A toy robot's left shoe closes round a geared motor; this is its outer half. In mm: X backward, Y up from the floor, Z outward from the seam.
- Gearbox: 3.4 pegs at (−21, 11.5), ending at Z 14.5, and (3.3, 11.5), ending at Z 8.6. Its case reaches Z 11.5 round the motor, from X −28 to 0, and Z 5.6 round the gears behind, with bosses and screw heads to 7.1.
- Wheel at (21, 11.5): 23.4 across, Z 7.4 to 11.9, its hub to 13. Roller at (−33, 4.5): 9 across, 8 wide, on a 2 × 30 pin. Both touch the floor.
- Ankle pin, 3 across, at (5, 25). The shin swings ±12° on it, with a 5.6 boss from Z 12.6 and its inside at Z 24.4.
- A steel link, 1.5 thick, and the motor's two 0.8 leads rise through the top between X −13 and −2.5.
- A spring hook of 0.6 wire pulls at (−1.2, 36.5).
- Inner half: sockets for 2.3 screws at (−42, 6.5) and (5.5, 34), and a 2.5 hole for a peg at (−1.2, 36.5).
- 90 N pulls the shoe down. Teal, 100,000 a year.

The gearbox hangs on its pegs in two sockets, so no screws are needed to hold it. The shell is ABS, 1.6 mm thick, moulded and painted; its sole clears the floor by 1.5 mm.

The opening below steps in width to suit roller, motor and wheel, and no more, which keeps fingers out. Its edges lean 3° where steel shuts on steel. Round the tyre a well leaves 0.6 mm.

A boss carries the ankle pin and is recessed outside for the shin's boss. At its widest the shoe is 23.5 mm from the seam within the shin's reach, inside the 24.4 mm there.

Above the ankle stand a lug for the second screw and a horn. The horn's 2.35 mm peg crosses the seam to the other half, so the spring's hook is trapped between them. A slot in the top lets the link swing and the motor's leads out.

CAD program (FreeCAD, mm):

```python
"""Left shoe outer."""

import math
import FreeCAD as App
import Part
from FreeCAD import Vector

WALL = 1.6
CASE_WALL = 1.2
RIB = 1.2
DRAFT, BOSS_DRAFT, SHELL_DRAFT, SHUT_DRAFT = 1, 0.6, 1.5, 3  # the last on edges along which steel shuts on steel
LEAD = 0.3
CREASE = 0.3
FAR = 50  # past every wall
PILOT_D, BOSS_D = 1.9, 4.6
SPIGOT_D, SPIGOT_H = 3.8, 0.8
ANKLE = (5, 25)
PIN_D = 2
PIN_PLAY = 0.15
ANKLE_PIN_D = 3
ANKLE_HALF = 12.4
ANKLE_BOSS_D = 5.6
HORN_PEG = (-1.2, 36.5)
HORN_PEG_D = 2.4
HORN_R = 2.4
HORN_FACES = (0.9, 2.3)
HOOK_ROOM_D = 6.6
SHOE_ROWS = ((1.5, -45.5, 35.5, 22, 2.7), (2.5, -46, 36.5, 23, 2.7), (4, -46.5, 37, 23.5, 2.7), (9, -46, 37, 23, 2.7), (13.5, -43, 36.5, 21.5, 2.6),
             (14.5, -40.5, 36, 21, 2.6), (17, -39, 35, 20, 2.6), (22, -32, 32, 18, 2.6), (26, -22, 29, 15, 2.6), (29.5, -11.5, 24.5, 11.5, 2.6),
             (31, -3, 20.5, 8, 2.5), (31.5, 3, 16, 3.5, 2.3))
HEEL_BLUNT = 1.4
TOE_CREASE = [(-49, 15), (-33, 15.3), (-19, 18.3), (-19, 18.9), (-33, 15.9), (-49, 15.6)]
TREADS = [[(-49, 2), (-41.5, 2), (-43, 5), (-49, 5)], [(-37.5, 2), (-22.5, 2), (-23, 4.5), (-35.5, 5.5)]]
TONGUE, TONGUE_HALF, TOE_SCREW = (-18.5, -14, 24, 30), 2.5, (-42, 6.5)
INSTEP_SCREW, INSTEP_LUG_W, SHOE_PILOT, SHOE_PEG_CORE, SHOE_LAND = (5.5, 34), 7, 8, 19, 2.6
LINK_SLOT, LINK_SLOT_HALF = (-13.2, -2.5), 3.5
WHEEL_D = 23
TYRE_GRIP = 0.2
WHEEL_W = 4.5
WHEEL_FROM = 7.4
TYRE_EDGE_R = 1.2
WHEEL_GAP = 0.6  # in the shoe, round the tyre as it is stretched on its rim
AXLE_AT = (21, WHEEL_D / 2)
MOTOR_FACE = -1.6
GEAR_ROOM = 4.4
MOTOR_D = 20.4
MOTOR_L = 25.1
CASE_PEG_D, CASE_PEGS = 3.4, [((-21, AXLE_AT[1]), MOTOR_D / 2 + CASE_WALL + 0.1), ((3.3, AXLE_AT[1]), GEAR_ROOM + CASE_WALL)]
SOLE_MOTOR_HALF, SOLE_WHEEL_HALF = 9.4, 8.8  # the opening in the sole: across the motor, and along the wheels
ROLLER_D, ROLLER_W, ROLLER_PIN_L = 9, 8, 30
ROLLER_AT = (-33, ROLLER_D / 2)


def tan(angle):
    return math.tan(math.radians(angle))


def totals(steps):
    """The running totals of the steps, from 0."""
    out = [0]
    for step in steps:
        out.append(out[-1] + step)
    return out


def passed(marks, s):
    """How many of the rising marks lie at or before s."""
    return sum(mark <= s for mark in marks)


def oblong(x0, x1, y0, y1, radius=0):
    return [(x0, y0, radius), (x1, y0, radius), (x1, y1, radius), (x0, y1, radius)]


def outline(corners, z=0, grow=0):
    """A wire at height z through corners (x, y) or (x, y, radius), set out by grow."""
    spots = [Vector(c[0], c[1], z) for c in corners]
    hand = math.copysign(1, sum(a.cross(b).z for a, b in zip(spots, spots[1:] + spots[:1])))
    bends = []
    for k, here in enumerate(spots):
        before, after = (here - spots[k - 1]).normalize(), (spots[(k + 1) % len(spots)] - here).normalize()
        turn = hand * math.atan2(before.cross(after).z, before.dot(after))
        out = (before + after).cross(Vector(0, 0, hand)).normalize()
        here = here + out * (grow / math.cos(turn / 2))
        if len(corners[k]) > 2 and corners[k][2]:
            radius = math.copysign(max(corners[k][2] + grow * math.copysign(1, turn), 0.1), turn)
            leg = radius * math.tan(turn / 2)
            bends.append((here - before * leg, here - out * (radius * (1 / math.cos(turn / 2) - 1)), here + after * leg))
        else:
            bends.append((here,))
    edges = []
    for last, bend in zip(bends[-1:] + bends, bends):
        edges.append(Part.LineSegment(last[-1], bend[0]).toShape())
        if len(bend) > 1:
            edges.append(Part.Arc(*bend).toShape())
    return Part.Wire(edges)


def prism(corners, z0, z1, grow=0, draft=DRAFT):
    """An outline that has its size at z0 and narrows toward z1 by the draft; a negative draft widens it."""
    return Part.makeLoft([outline(corners, z0, grow), outline(corners, z1, grow - abs(z1 - z0) * tan(draft))], True, True)


def turned(profile, at=(0, 0)):
    """A profile (radius, z) revolved about the upright through at."""
    face = Part.Face(outline(profile))
    face.rotate(Vector(0, 0, 0), Vector(1, 0, 0), 90)
    return face.revolve(Vector(0, 0, 0), Vector(0, 0, 1), 360).translated(Vector(at[0], at[1], 0))


def post(d, at, tip, root, lead=0, draft=BOSS_DRAFT):
    """A round boss, peg or core pin: d across at its tip, with a lead-in, and thicker toward its root."""
    way, r = math.copysign(lead, root - tip), d / 2
    return turned([(0, tip), *([(r - lead, tip)] if lead else []), (r, tip + way), (r + abs(root - tip) * tan(draft), root), (0, root)], at)


def bore(d, at, mouth, floor, lead=LEAD, draft=BOSS_DRAFT):
    """The room of a hole that is d across behind the lead-in at its mouth, and narrows by the draft."""
    r = d / 2
    return turned([(0, mouth - 0.1), (r + lead + 0.1, mouth - 0.1), (r, mouth + lead), (r - (floor - mouth) * tan(draft), floor), (0, floor)], at)


def seated(d, at, mouth, floor, land):
    """The room of a deep hole for a pin: d across over the land at its floor, and from there wider by the draft."""
    r = d / 2
    wide = r + (floor - mouth - land) * tan(BOSS_DRAFT)
    return turned([(0, mouth - 0.1), (wide + LEAD, mouth - 0.1), (wide, mouth + 0.2), (r, floor - land), (r, floor), (0, floor)], at)


def smooth(rows, count):
    """So many rows at even steps, on curves that pass through the given ones and never overshoot them."""
    steps = [math.hypot(b[0] - a[0], max(abs(v - u) for u, v in zip(a[1:4], b[1:4]))) for a, b in zip(rows, rows[1:])]
    rates = [[(v - u) / h for u, v in zip(a, b)] for a, b, h in zip(rows, rows[1:], steps)]
    slopes = [rates[0], *([2 * p * q / (p + q) if p * q > 0 else 0 for p, q in zip(a, b)] for a, b in zip(rates, rates[1:])), rates[-1]]
    marks, out = totals(steps), []
    for i in range(count):
        s = marks[-1] * i / (count - 1)
        k = min(passed(marks, s), len(steps)) - 1
        t, h = (s - marks[k]) / steps[k], steps[k]
        out.append([(1 + 2 * t) * (1 - t) ** 2 * a + t * (1 - t) ** 2 * h * p + t * t * (3 - 2 * t) * b + t * t * (t - 1) * h * q
                    for a, b, p, q in zip(rows[k], rows[k + 1], slopes[k], slopes[k + 1])])
    return out


def inset(rows, wall):
    """The rows of the surface that lies one wall inside; a negative wall gives the one outside."""
    fine, first, last, out = smooth(rows, 1200), rows[0][0] + wall, rows[-1][0] - wall, []
    inner, outer = (min, max) if wall > 0 else (max, min)
    for k in range(61):
        along = first + (last - first) * (1 - math.cos(math.pi * k / 60)) / 2
        near = [(r, math.copysign(math.sqrt(max(wall ** 2 - (r[0] - along) ** 2, 0)), wall)) for r in fine if abs(r[0] - along) < abs(wall) + 1e-4]
        out.append((along, outer(r[1] + w for r, w in near), inner(r[2] - w for r, w in near), inner(r[3] - w for r, w in near),
                    min(near, key=lambda n: abs(n[0][0] - along))[0][4]))
    return out


def spaced(rows, count):
    """So many rows for a loft, closer together where the outline turns."""
    fine = smooth(rows, 400)
    ways = [[math.atan2(b[i] - a[i], b[0] - a[0]) for i in (1, 2, 3)] for a, b in zip(fine, fine[1:])]
    turns = [0, *(max(abs(q - p) for p, q in zip(a, b)) for a, b in zip(ways, ways[1:]))]
    run = totals(1 + 60 * sum(t * max(1 - abs(j - k) / 16, 0) for j, t in enumerate(turns)) / 16 for k in range(len(turns)))
    return [fine[min(passed(run, run[-1] * k / (count - 1)) - 1, 399)] for k in range(count - 1)] + fine[-1:]


def spline(points, start, end):
    """A cubic spline through points at parameters 0, 1, 2..., with the given derivatives at its ends."""
    last = len(points) - 1
    poles = [points[0], points[0] + start * (1 / 3), *points[1:-1], points[-1] - end * (1 / 3), points[-1]]
    for _ in range(60):
        for k in range(1, last):
            a, b = 1 / 4 if k == 1 else 1 / 6, 1 / 4 if k == last - 1 else 1 / 6
            poles[k + 1] = (points[k] - poles[k] * a - poles[k + 2] * b) * (1 / (1 - a - b))
    curve = Part.BSplineCurve()
    curve.buildFromPolesMultsKnots(poles, [4] + [1] * (last - 1) + [4], [float(k) for k in range(last + 1)], False, 3)
    return curve.toShape()


def section(row, base, lean, blunt=0):
    """Half a rounded outline that stands on the parting; its flanks lean in by the draft."""
    along, start, stop, high, full = row
    middle, half, high = (start + stop) / 2, (stop - start) / 2, high - base
    flank = high * tan(SHELL_DRAFT)
    spot = lambda across, z: Vector(across, along - lean * z, z)
    turns = [k * math.pi / 400 for k in range(401)]
    power = lambda t: 2 / (full + blunt * (t < math.pi / 2))
    rise = [math.sin(t) ** power(t) if 0 < k < 400 else 0 for k, t in enumerate(turns)]
    fine = [spot(middle + (half - flank * r) * math.copysign(abs(math.cos(t)) ** power(t), math.cos(t)), base + high * r) for t, r in zip(turns, rise)]
    run = totals((b - a).Length for a, b in zip(fine, fine[1:]))
    points = [fine[0]]
    for k in range(1, 12):
        s = run[-1] * k / 12
        i = passed(run, s) - 1
        points.append(fine[i] + (fine[i + 1] - fine[i]) * ((s - run[i]) / (run[i + 1] - run[i])))
    points.append(fine[-1])
    ways = [(spot(-flank, way * high) - spot(0, 0)).normalize() * (run[-1] / 12) for way in (1, -1)]
    return Part.Wire([spline(points, *ways), Part.LineSegment(fine[-1], fine[0]).toShape()])


def body(rows, wall=0, count=28, blunt=0):
    """One half of a sculpted body, lofted along Y through rows (along, from, to, high, fullness).
    Fullness 2 is an ellipse, 4 nearly square; blunt adds to it on the far side. With a wall it is the room inside, which reaches past the parting."""
    rows = spaced(inset(rows, wall) if wall else rows, count)
    first, last = rows[0][0], rows[-1][0]
    wires = [section(r, -0.5 * bool(wall), tan(SHELL_DRAFT) * (2 * (r[0] - first) / (last - first) - 1), blunt) for r in rows]
    faces = Part.makeLoft(wires, True, False, False, 8).Faces
    # A true plane for the flat underside
    faces.sort(key=lambda f: f.CenterOfMass.z)
    flat = Part.Face(faces[0].OuterWire)
    if flat.normalAt(0, 0).z > 0:
        flat.reverse()
    return Part.makeSolid(Part.makeShell([flat] + faces[1:]))


def patch(skin, corners, draft=0):
    """What lies of a body within an outline."""
    return prism(corners, 0, FAR, draft=draft).common(skin)


def rib(corners, tip=-1):
    """A rib or pad that runs from its tip to the wall of a half shell."""
    return prism(corners, tip, FAR, draft=-BOSS_DRAFT)


def boss(at, tip=-1, d=BOSS_D):
    """A round boss that runs from its tip to the wall of a half shell."""
    return post(d, at, tip, FAR)


def spigot(at):
    """The end of a screw boss, which enters the other half."""
    return post(SPIGOT_D, at, -SPIGOT_H, 0.5, 0.2)


def pilot(at, depth):
    return bore(PILOT_D, at, -SPIGOT_H, depth, 0.2)


def crease(floor, corners):
    """The room of a fine groove along an outline, above the skin of its floor."""
    return prism(corners, 0, FAR, draft=-BOSS_DRAFT).cut(floor)


CASE_HALF = GEAR_ROOM + CASE_WALL


def shoe_half():
    skin = lambda wall=0: body(SHOE_ROWS, wall, count=40, blunt=HEEL_BLUNT)
    (x, y), (peg_x, peg_y), (near, far) = INSTEP_SCREW, HORN_PEG, HORN_FACES
    horn = [(x, y - 4), (x, y - 0.5), (peg_x + HORN_R * tan(22.5), peg_y + HORN_R, HORN_R - 0.1), (peg_x - HORN_R, peg_y + HORN_R, HORN_R - 0.1),
            (peg_x - HORN_R, peg_y - HORN_R / 2, HORN_R), (LINK_SLOT[1] + 0.7, y - 4.5)]
    well_r, well_end = WHEEL_D / 2 + TYRE_GRIP + WHEEL_GAP, WHEEL_FROM + WHEEL_W + WHEEL_GAP
    wheel_well = [(0, 0), (well_r + well_end * tan(BOSS_DRAFT), 0), (well_r, well_end, TYRE_EDGE_R + WHEEL_GAP), (0, well_end)]
    steps = [(ROLLER_AT[0] - ROLLER_D / 2 - 0.5, ROLLER_W / 2 + 0.2), (MOTOR_FACE - MOTOR_L - CASE_WALL - 0.4, SOLE_MOTOR_HALF),
             (MOTOR_FACE + CASE_WALL + 0.5, CASE_HALF + 0.3), (AXLE_AT[0] - SOLE_WHEEL_HALF, well_end), (AXLE_AT[0] + SOLE_WHEEL_HALF, 0)]
    sole = [(at - max(way * (width - before), 0) * way * tan(SHUT_DRAFT), z)
            for (_, before), (at, width) in zip([(0, 0), *steps], steps) for way, z in ((1, before), (-1, width))]

    tread_skin = skin(-0.4)
    half = skin().fuse([patch(tread_skin, tread, draft=BOSS_DRAFT) for tread in TREADS]).removeSplitter()
    half = half.cut(crease(skin(CREASE), TOE_CREASE))
    half = half.fuse(prism(oblong(*TONGUE, 0.8), 0, TONGUE_HALF))
    half = half.fuse(prism(oblong(x - 2.8, x + 2.8, y - 6, y + 2.6, 2.5), 0, INSTEP_LUG_W))  # inside the shin
    half = half.fuse(prism(horn, 0, far)).removeSplitter()  # the leg's spring is hooked between the horns of both halves
    half = half.cut(post(HOOK_ROOM_D, HORN_PEG, near, -1, draft=SHELL_DRAFT))

    room = skin(WALL).cut([
        boss(ANKLE, CASE_HALF + 0.2, ANKLE_BOSS_D), boss(ANKLE, ANKLE_HALF - WALL, ANKLE_BOSS_D + 3), boss(ROLLER_AT, ROLLER_W / 2 + 0.3),
        boss(TOE_SCREW), rib(oblong(-FAR, TOE_SCREW[0] + 1.4, 0, TOE_SCREW[1] + 1.4)),
        *(boss(at, top + 0.1, CASE_PEG_D + 2 * RIB) for at, top in CASE_PEGS)])
    half = half.cut(room)

    # Openings for gearbox, wheels and roller below, and for the link and the motor's leads above
    half = half.cut(prism(sole, 0, -SHOE_ROWS[0][0] - WALL - 0.4, draft=0).rotated(Vector(0, 0, 0), Vector(1, 0, 0), 90))
    half = half.cut(prism(oblong(*LINK_SLOT, ANKLE[1], y - 2), 0, LINK_SLOT_HALF))
    half = half.cut(turned(wheel_well, AXLE_AT))  # keeps the inside of heel and sole off the tyre
    half = half.cut([
        seated(ANKLE_PIN_D + PIN_PLAY, ANKLE, CASE_HALF + 0.2, ANKLE_HALF + 0.1, SHOE_LAND),
        post(ANKLE_BOSS_D + 0.6, ANKLE, ANKLE_HALF, FAR),  # takes the boss of the shin's flap
        seated(PIN_D + 0.05, ROLLER_AT, ROLLER_W / 2 + 0.3, ROLLER_PIN_L / 2 + 0.2, SHOE_LAND),
        *(bore(CASE_PEG_D + 0.2, at, top + 0.1, SHOE_PEG_CORE) for at, top in CASE_PEGS)])
    half = half.fuse([*(spigot(at) for at in (TOE_SCREW, INSTEP_SCREW)), post(HORN_PEG_D - 0.05, HORN_PEG, -far, near + 0.5, LEAD)])
    half = half.cut([pilot(at, SHOE_PILOT) for at in (TOE_SCREW, INSTEP_SCREW)])
    return half.removeSplitter()


result = shoe_half()
Part.show(result)
```
